Two belt pulleys far apart are tied by a cross shaft, and this is the coupling half that fastens to a pulley and passes on up to 23 N·m at 1,133 rpm, without backlash. From the pulley's end face outward: the pulley is hollow, 23 mm bore and 29.5 mm outside, and sits in a housing whose face stands 6.5 mm further out; the opposite coupling half has its face at 66 mm; between them goes a standard four-jaw spider, 65 × 15 mm with a 30 mm hole, 10 mm legs and 2.5 mm of gap a side. A guard ring of 64.92 mm bore and 78 mm outside covers 44 to 67 mm. Inside the pulley a steel cone, 14 mm long, 18 mm at its large end and 10° a side, is drawn by an M8 screw reached from the spider's side; 400 hubs are needed yearly.

Nearly every surface is round about one axis, so the hub is turned, and then the jaws and slits are milled. I choose 7075-T6 for the jaws and the spreading fingers.

The mandrel is 22.97 mm across and 26 mm long, so it slides into the bore. Two crossed slits, 20 mm deep, split it into four fingers that the cone spreads. At 15 N·m the M8 screw pulls about 9.4 kN; with a friction of 0.12 the grip is roughly 43 N·m against the 23 N·m needed, less what it takes to bend the fingers. That is an estimate to be tested.

A 30 mm neck bears on the pulley's end and carries the 80 mm head 2.5 mm clear of the housing. The head steps down to 65 mm at 44 mm, where the guard ring is pressed on and stops. Four jaws stand 17.5 mm high with 0.8 mm lead-ins, so the squeezed spider can be pushed in.

CAD program (build123d, mm):

```python
"""Shaft expanding hub."""

import math
from build123d import *

LEAD_IN = 0.5
CLEAR = {4: 4.5, 5: 5.5, 6: 6.6, 8: 9}
HEAD_SEAT = {4: 8, 5: 10, 6: 11, 8: 14}
PULLEY_BORE = 23
MANDREL_L, MANDREL_SLIT, MANDREL_SLIT_L, HUB_NECK_D, HUB_HEAD_Z = 26, 1, 20, 30, 8
MANDREL_D = PULLEY_BORE - 0.03                  # slides in; its screw, at 15 N m, draws the cone in and spreads it
CONE_D, CONE_L, CONE_ANGLE, CONE_PROUD = 18, 14, 10, 2
JAWS = 4
JAW_LEAD_IN = 0.8
MOTOR_COUPLING = dict(d=55, inner=36, leg=8, face=15, spider=14, hole=27, gap=2, hub=14.5, bore=20, screw=6, screw_r=19, grip=8, notch=12,
                      collar=(32, 11), steps=[(HUB_NECK_D, 9.5), (55, 15)])     # another coupling's sizes, which this hub doesn't use
SHAFT_HUB_D = 80
GUARD_SEAT_Z = 44
SHAFT_COUPLING = dict(d=65, inner=44, leg=10, face=46, spider=15, hole=30, gap=2.5, steps=[(HUB_NECK_D, 9), (SHAFT_HUB_D, GUARD_SEAT_Z), (65, 46)])
for coupling in (MOTOR_COUPLING, SHAFT_COUPLING):
    coupling["jaw"] = coupling["spider"] + coupling["gap"]
    coupling["mate"] = coupling["face"] + coupling["jaw"] + coupling["gap"]     # the opposite coupling half's face
UP = (0, 0, 1)
ABOVE = (Align.CENTER, Align.CENTER, Align.MIN)


def sin(degrees):
    return math.sin(math.radians(degrees))


def cos(degrees):
    return math.cos(math.radians(degrees))


def tan(degrees):
    return math.tan(math.radians(degrees))


def outline(points, plane=Plane.XY, voids=()):
    """A sketch from corner points; a third number is the corner's radius."""
    def face(pts):
        with BuildSketch() as one:
            with BuildLine():
                Polyline(*[p[:2] for p in pts], close=True)
            make_face()
            for r in {p[2] for p in pts if len(p) > 2}:
                spots = [Vector(p[:2]) for p in pts if p[2:] == (r,)]
                fillet([v for v in one.vertices() if any((Vector(v) - s).length < 1e-6 for s in spots)], r)
        return one.sketch

    rim, rooms = face(points), [face(v) for v in voids]
    with BuildSketch(plane) as sketch:
        add(rim)
        for room in rooms:
            add(room, mode=Mode.SUBTRACT)
    return sketch.sketch


def turned(points, mode=Mode.ADD):
    """A body of revolution about z from (diameter, z) points."""
    revolve(outline([(d / 2, z) for d, z in points], Plane.XZ), Axis.Z, mode=mode)


def jaw_outline(size, k):
    """The wedge that holds jaw k; its flanks lie half a spider leg inside the lines at 22.5 degrees to its middle."""
    half, middle = 90 / JAWS, 360 / JAWS * k
    apex, reach = size["leg"] / 2 / sin(half), size["d"]
    points = [(apex, 0), (apex + reach * cos(half), -reach * sin(half)), (apex + reach * cos(half), reach * sin(half))]
    return [(x * cos(middle) - y * sin(middle), x * sin(middle) + y * cos(middle)) for x, y in points]


def jaws(size, z, turn=0):
    wedges = [outline(jaw_outline(size, k + turn)) for k in range(JAWS)]
    with BuildSketch(Plane.XY.offset(z)) as sketch:
        add(wedges)
        Circle(size["d"] / 2, mode=Mode.INTERSECT)
        Circle(size["inner"] / 2, mode=Mode.SUBTRACT)
    return sketch.sketch


def jaw_tips(part):
    """The straight edges along the jaws' tips."""
    return part.edges().group_by(Axis.Z)[-1].filter_by(GeomType.LINE)


def cone_d(z):
    return CONE_D - 2 * tan(CONE_ANGLE) * (z + MANDREL_L + CONE_PROUD)


def expanding_hub_outside(size):
    points, z0 = [(MANDREL_D - 2 * LEAD_IN, -MANDREL_L), (MANDREL_D, LEAD_IN - MANDREL_L), (MANDREL_D, 0)], 0
    for d, z1 in size["steps"]:
        points, z0 = points + [(d, z0), (d, z1)], z1
    return points


size = SHAFT_COUPLING

face, cone_end = size["face"], CONE_L - MANDREL_L
with BuildPart() as hub:
    turned(expanding_hub_outside(size) + [(HEAD_SEAT[8], face), (HEAD_SEAT[8], HUB_HEAD_Z), (CLEAR[8], HUB_HEAD_Z), (CLEAR[8], cone_end),
                                          (cone_d(cone_end), cone_end), (cone_d(-MANDREL_L), -MANDREL_L)])
    extrude(jaws(size, face), size["jaw"], dir=UP)
    chamfer(jaw_tips(hub), JAW_LEAD_IN)
    with Locations((0, 0, -MANDREL_L)):
        Box(2 * MANDREL_D, MANDREL_SLIT, MANDREL_SLIT_L, align=ABOVE, mode=Mode.SUBTRACT)
        Box(MANDREL_SLIT, 2 * MANDREL_D, MANDREL_SLIT_L, align=ABOVE, mode=Mode.SUBTRACT)

result = hub.part
```
